Our vacuum centrifuge may only run with its lid shut and locked. This part hangs from the acrylic lid, takes the lock's bolt and presses the lid switch. Volume is 800 a year, and spills can reach it.

Zero is the lid's underside, straight above the bolt. Two M4 threads in the lid lie 13 and 24 mm to the left. The deck is 9.5 mm below, with a slot 9 mm wide and at least 22 mm long from front to rear.

The bolt slides in from the left and ends 3.5 mm past zero. It is 8 mm wide and 7 mm high, and its flat underside is 32 mm down. The switch plunger's free top is 34.5 mm down, 4 mm behind zero. It makes after 1 mm and has 7.5 mm of travel.

Vacuum draws the lid down about 2.5 mm. The switch must stay made then, and also when someone tugs the locked lid. Allow 50 N at the front edge: 50 × 406 / 355 = 57 N here.

Lock and switch set the heights here. I use 2 mm stainless steel 304, laser-cut, folded once to an L and tumbled.

The blade is 18 mm wide and ends 38.5 mm below the lid, so it presses the switch by 4 mm. Vacuum makes that 6.5 mm, still inside the 7.5 mm travel.

The eye is 11 mm wide and 12 mm high. Its lower edge lies 1.2 mm under the bolt, so a tugged lid rises 1.2 mm and the switch is still pressed by 2.8 mm. The room above the bolt lets the blade sink with the lid. At each side the bolt has 1.5 mm of play.

The flange is weakest at the first screw hole, 13 mm from the blade: 57 × 13 / (13.5 × 2² / 6) = 82 MPa, well below yield. Flange and screw heads hang down 5.1 mm, which fits the 7 mm left over the deck under vacuum. The blade's lower corners are rounded to 2 mm.

The model, in build123d:

```python
"""Latch tongue. The origin is on the bench, on the axis of the centrifuge's chamber; the brief's zero lies at (-83, -168, 259.5)."""

import math
from build123d import *

UP, DOWN, LEFT, RIGHT, FORE, AFT = (0, 0, 1), (0, 0, -1), (-1, 0, 0), (1, 0, 0), (0, -1, 0), (0, 1, 0)
CUT = Mode.SUBTRACT
CLEAR = {3: 3.4, 4: 4.5, 5: 5.5, 6: 6.6}  # clearance holes
HALF = 174.5
FLOOR = 12
DECK = 250
HOOD_Z = 226
REAR = 416.5
SHEET = 1.5
PANEL_T = 1
STRONG_T = 2
BED = FLOOR + SHEET
PAINT = 0.2
FRAME_Y, FLANGE_Y = -215, -188
LEG_X = 163
LEG_Y = 121.5
LEG_END = 35
ROOF_X = (-70.5, 97.5)
SLOPE = 42
CROWN = 1700
CREASE_Y = -188.5
PANEL = Plane((0, CREASE_Y, DECK), RIGHT, (0, -math.sin(math.radians(SLOPE)), math.cos(math.radians(SLOPE))))
KEYS_X, KEY_COLUMN, KEY_ROW, KEY_MID = 104, 32, 12.8, -38.5
KEY_SEAT = -3.5
KEY_FLANGE = 1
SWITCH_H = 5
KEY_SPOTS = [((c - 1.5) * KEY_COLUMN, r * KEY_ROW) for c, r in [(0, 1), (0, 0), (0, -1), (1, 1), (1, 0), (1, -1), (2, -1), (3, 1)]]
VIEW_AT = (-114, -42)
PCB = 1.6
STANDOFF = 10
KEY_GAP = 0.7
LCD_Z, TAB_Z = -10.6, -30
KEY_Z = KEY_SEAT - KEY_GAP - KEY_FLANGE
KEY_BOARD_Z = KEY_Z - SWITCH_H
KEY_BOARD_HOLES = [(x * KEY_COLUMN, y * 19) for x in (-1, 1) for y in (-1, 1)]
MAIN_BOARD_HOLES = [(x, y) for x in (-75, 12, 75) for y in (-45, 45)]
LCD_HOLES = [(x, y) for x in (-40, 40) for y in (-14, 14)]
TAB_HOLES = [(x, y) for x in (-163, 163) for y in (-46, -6)]
LID_TOP = 284
TAIL_HALF = 101
PIVOT_Y = 187
PIVOT_Z = 276
BEVEL = 4.5
HINGE_T = 3
HINGE_X = TAIL_HALF + 2
HINGE_Y = (167, 268)
STOP = 8
STOP_Y = 181
WINDOW_T = 20
WINDOW_SEAT = 17
APRON = (90, 179)
WINDOW_Z = LID_TOP - BEVEL - WINDOW_T
SEAT_Z = WINDOW_Z + WINDOW_SEAT
WINDOW_HOLES = [(s * x, y) for s in (-1, 1) for x, y in ((120, -148), (50, 168))]
LATCH_X, LATCH_Y = -83, -168
BOLT = (8, 7)
BOLT_Z = 231
TONGUE_TIP = 221
TONGUE_W = 18
EYE = (11, 12)
EYE_PLAY = 1.2
POST_X, POST_Y, STAY_Y, STAY_L = -155, -156, -130, 4.7
SHELL_R = 163
DRAFT = 2
PAN_Z = 135
PAN_T = 12
WELL_Z = 112
RING_R = 66
BOSS_XY = 92
PLATE_R = 62
PLATE_T = 5
DISC_T = 6
DISC_HUB = (22, 18.5)
SET_Z = 14
MAGNET, MAGNET_R, AIR_GAP = (15, 5), 26, 1.5  # north and south alternate; the coupling pulls 21 N and slips at 0.26 N m
MOTOR_SHAFT = 25
HAT_X = 42
PAN_UNDER, CLOSURE_Z, DISC_Z = PAN_Z - PAN_T, WELL_Z - STRONG_T, WELL_Z + AIR_GAP
MOTOR_Z = CLOSURE_Z - AIR_GAP - MOTOR_SHAFT  # the motor's disc is set flush with the shaft's tip
ROTOR_Z = 200
ROTOR_TURN = 22
HUB_SCREW_R = 22
TRAP_X, TRAP_Y, SHELF_Z, PORT_X = (120, 35), 450, 182, 12
HOSE_Z = SHELF_Z + 14
BARB = 26
PUMP_Y, MOUNT_H, PUMP_FOOT, PUMP_PORTS, PORT_TURN = 265, 20, 8, (105, 35), 45  # the ports are turned aside, so that their hoses bow
FAN_X, FAN_Z, FAN_PITCH, INLET_X, INLET_Z = -58, 160, 71.5, -135, 70
RING_T = 0.8  # a ring terminal


def spot(x, y, z, way=UP):
    """A place whose z axis points that way."""
    return Plane((x, y, z), z_dir=way).location


def ring(r, count, start, z, way=UP):
    return [spot(r * math.cos(a), r * math.sin(a), z, way) for a in (math.radians(start + k * 360 / count) for k in range(count))]


def on_crown(x, y):
    """The plane that touches the bezel's face there."""
    return PANEL.location * Pos(0, y, -CROWN) * Rot(0, math.degrees(math.asin(x / CROWN)), 0) * Pos(0, 0, CROWN)


def on_shell(angle, z):
    """A place on the chamber's outside, facing out."""
    return Rot(0, 0, angle) * Plane((SHELL_R - (DECK - z) * math.tan(math.radians(DRAFT)), 0, z), AFT, RIGHT).location


def behind(screws, grip):
    """The places of the nuts for these screws."""
    return [p * Pos(0, 0, -grip) * Rot(180, 0, 0) for p in screws]


KEYS, DISPLAY, OVER = on_crown(KEYS_X, KEY_MID), on_crown(*VIEW_AT), Rot(180, 0, 0)
BOARD = Pos(15, -132, FLOOR + STANDOFF)
ROTOR, PUMP = Rot(0, 0, ROTOR_TURN), Pos(0, PUMP_Y, BED + MOUNT_H)
UPPER_DISC, LOWER_DISC = ROTOR * Pos(0, 0, DISC_Z), ROTOR * Pos(0, 0, CLOSURE_Z - AIR_GAP) * OVER
SUCTION, VENT, FILTER, GAUGE = on_shell(45, 230), on_shell(90, 208), spot(-137, 240, DECK), spot(-HALF, 195, 222, LEFT)
FAN, INLET = (Plane((x, y, z), side, way).location for x, y, z, side, way in
              ((FAN_X, REAR - SHEET, FAN_Z, RIGHT, FORE), (INLET_X, REAR, INLET_Z, LEFT, AFT)))
HALL = spot(HAT_X, 0, 97, RIGHT)
PUMP_BARBS = [Pos(x, 0, HOSE_Z - BED - MOUNT_H) * Rot(0, 0, PORT_TURN) * spot(0, 7, 0, AFT) for x in PUMP_PORTS]
AT = {
    "Foot": [spot(x, y, FLOOR) for x in (-145, 145) for y in (-150, 380)],
    "Leg screw": [spot(x, s * y, FLOOR, DOWN) for s in (1, -1) for x in (LEG_X - 13, 13 - LEG_X) for y in (LEG_END + 9, LEG_Y - 13)],
    "Frame screw": [spot(x, FRAME_Y + 13, FLOOR, DOWN) for x in (-130, 50, 130)],
    "Post screw": [spot(x, POST_Y - 13, FLOOR, DOWN) for x in (-135, -90)],
    "Stay stud": [spot(POST_X + x, STAY_Y, DECK, DOWN) for x in (9, 29)],
    "Side screw": [spot(s * HALF, y, FLOOR + 14, (s, 0, 0)) for s in (1, -1) for y in (-110, 80, 250, 300, 390)],
    "Front screw": [spot(s * HALF, FLANGE_Y - 12, z, (s, 0, 0)) for s in (1, -1) for z in (40, 135)],
    "Lip screw": [spot(x, REAR + SHEET, HOOD_Z - 11, AFT) for x in (-100, 75)],
    "Shelf screw": [spot(x, REAR + SHEET, SHELF_Z - 12, AFT) for x in (0, 77.5, 155)],
    "Hinge screw": [spot(s * (HINGE_X - 12.5), y, DECK + HINGE_T) for s in (1, -1) for y in (HINGE_Y[0] + 7, HINGE_Y[1] - 8)],
    "Stop screw": [spot(x, STOP_Y + STOP / 2, DECK - SHEET, DOWN) for x in (-70, 70)],
    "Leaf screw": [spot(s * (APRON[0] + HINGE_T), y, SEAT_Z - WINDOW_SEAT / 2, (s, 0, 0)) for s in (1, -1) for y in (151, APRON[1] - 7)],
    "Roof screw": [spot(x, -100, FLOOR, DOWN) for x in (ROOF_X[0] - 9, ROOF_X[1] + 9)],
    "Pump mount": [spot(x, PUMP_Y + y, BED) for x in (-110, 110) for y in (-55, 55)],
    "Chamber screw": [spot(x, y, WELL_Z - SHEET, DOWN) for x in (BOSS_XY, -BOSS_XY) for y in (-BOSS_XY, BOSS_XY)],
    "Plate screw": ring(PLATE_R - 7, 4, 45, PAN_Z + PLATE_T),
    "Closure screw": [p for p in ring(RING_R - 7, 8, 22.5, CLOSURE_Z, DOWN) if abs(p.position.X) < HAT_X],
    "Hat screw": [p for p in ring(RING_R - 7, 8, 22.5, CLOSURE_Z - SHEET, DOWN) if abs(p.position.X) > HAT_X],
    "Motor screw": ring(32, 4, 45, MOTOR_Z + SHEET),
    "Hub screw": [ROTOR * p for p in ring(HUB_SCREW_R, 4, 15, ROTOR_Z)],
    "Window screw": [spot(x, y, WINDOW_Z, DOWN) for x, y in WINDOW_HOLES],
    "Tongue screw": [spot(LATCH_X - x, LATCH_Y, WINDOW_Z - STRONG_T, DOWN) for x in (13, 24)],
    "Pivot": [spot(s * TAIL_HALF, PIVOT_Y, PIVOT_Z, (s, 0, 0)) for s in (1, -1)],
    "Bezel screw": [PANEL.location * Pos(x, y, TAB_Z - SHEET) * OVER for x, y in TAB_HOLES],
    "Key board screw": [KEYS * Pos(x, y, KEY_BOARD_Z - PCB) * OVER for x, y in KEY_BOARD_HOLES],
    "Display screw": [DISPLAY * Pos(x, y, LCD_Z - PCB) * OVER for x, y in LCD_HOLES],
    "Main board screw": [BOARD * Pos(x, y, PCB) for x, y in MAIN_BOARD_HOLES],
    "Standoff": [BOARD * Pos(x, y, -STANDOFF) for x, y in MAIN_BOARD_HOLES],
    "Latch screw": [spot(LATCH_X - x, POST_Y + SHEET, z, AFT) for x, z in ((13, BOLT_Z), (29, BOLT_Z), (7, 205), (19, 205))],
    "Head screw": [spot(x, TRAP_Y + y, SHELF_Z + SHEET) for x in TRAP_X for y in (-17, 17)],
    "Fan screw": [FAN * Pos(x * FAN_PITCH / 2, y * FAN_PITCH / 2, -SHEET) * OVER for x in (-1, 1) for y in (-1, 1)],
    "Elbow": [Pos(x + s * PORT_X, TRAP_Y, SHELF_Z) * Rot(0, 0, 180 * (x + s == min(TRAP_X) - 1)) for x in TRAP_X for s in (1, -1)],
    "Earth stud": [spot(-100, 385, FLOOR), spot(-140, REAR, 170, FORE), spot(120, -145, FLOOR), spot(-140, 295, HOOD_Z, DOWN), spot(HALF, -145, 80, LEFT)],
    "Earth screw": [spot(0, -78, PAN_UNDER - RING_T, DOWN)],
    "Key switch": [KEYS * Pos(x, y, KEY_BOARD_Z) * Rot(0, 0, 90 * (y > 0 < x)) for x, y in KEY_SPOTS],
    "Magnet": [disc * p for disc in (UPPER_DISC, LOWER_DISC) for p in ring(MAGNET_R, 4, 45, DISC_T - MAGNET[1])],
    "Set screw": [disc * spot(DISC_HUB[0] / 2 + 0.2, 0, SET_Z, RIGHT) for disc in (UPPER_DISC, LOWER_DISC)],
}
AT["Foot screw"] = [p * Pos(0, 0, -3.4) * OVER for p in AT["Foot"]]
AT["Foot nut"] = [p * Pos(0, 0, SHEET) for p in AT["Foot"]]
AT["Grommet"] = [spot(p.position.X, REAR, HOSE_Z, AFT) for p in AT["Elbow"][:3]]
AT["Mount washer"] = behind(AT["Pump mount"], SHEET)
AT["Earth nut"] = [p * Pos(0, 0, SHEET) for p in AT["Earth stud"]]
AT["Earth lock nut"] = [p * Pos(0, 0, 3.2 + RING_T * (1 if k else 3)) for k, p in enumerate(AT["Earth nut"])]  # the ring terminals lie between the nuts
for _name, _seat, _rise in (("Mount screw", "Mount washer", 1), ("Mount nut", "Pump mount", MOUNT_H + PUMP_FOOT),
                            ("Stay nut", "Stay stud", SHEET), ("Stay lock nut", "Stay stud", STAY_L + SHEET)):
    AT[_name] = [p * Pos(0, 0, _rise) for p in AT[_seat]]
AT["Sensor nut"], AT["Pivot washer"] = [HALL], AT["Pivot"]
AT["Hose clamp"] = [SUCTION * Pos(0, 0, 32), SUCTION * spot(22, 0, 11, RIGHT), VENT * spot(27, 0, 18, RIGHT), *behind([FILTER, GAUGE], 23),  # at the barbs' tips
                    *[PUMP * p * Pos(0, 0, BARB - 7) for p in PUMP_BARBS], *[p * spot(0, -BARB, HOSE_Z - SHELF_Z, FORE) for p in AT["Elbow"][:3]]]
for _name in ("Leg", "Frame", "Post", "Roof", "Side", "Front", "Lip", "Shelf", "Hinge", "Fan"):
    _under = {"Side": PAINT + SHEET, "Front": PAINT + SHEET + PANEL_T, "Hinge": HINGE_T, "Fan": 25}.get(_name, SHEET)
    AT[f"{_name} nut"] = behind(AT[f"{_name} screw"], SHEET + _under)


def fold(plane, line, start, end, t=SHEET, inside=1):
    """A strip of sheet about a middle line in the plane, bent at so many thicknesses inside, from start to end along the plane's normal."""
    with BuildPart() as strip:
        with BuildSketch(plane.offset(start)):
            with BuildLine():
                FilletPolyline(*line, radius=(inside + 0.5) * t)
            trace(line_width=t)
        extrude(amount=end - start, dir=plane.z_dir)
    return strip.part


def pierce(places, d, reach=5):
    """Holes through the sheet at these places."""
    with Locations(*places):
        Cylinder(d / 2, 2 * reach, mode=CUT)


XZ = Plane((0, 0, 0), RIGHT, FORE)  # its offsets run to the front

z = WINDOW_Z - STRONG_T / 2
with BuildPart() as tongue:
    add(fold(XZ, [(LATCH_X - 31, z), (LATCH_X, z), (LATCH_X, TONGUE_TIP)], -LATCH_Y - TONGUE_W / 2, -LATCH_Y + TONGUE_W / 2, STRONG_T))
    fillet(tongue.edges().filter_by(Axis.X).group_by(Axis.Z)[0], 2)
    pierce(AT["Tongue screw"], CLEAR[4])
    with BuildSketch(Plane.YZ.offset(LATCH_X)):
        with Locations((LATCH_Y, BOLT_Z - BOLT[1] / 2 - EYE_PLAY + EYE[1] / 2)):
            RectangleRounded(*EYE, 1)
    extrude(amount=STRONG_T, both=True, mode=CUT)

result = tongue.part
```
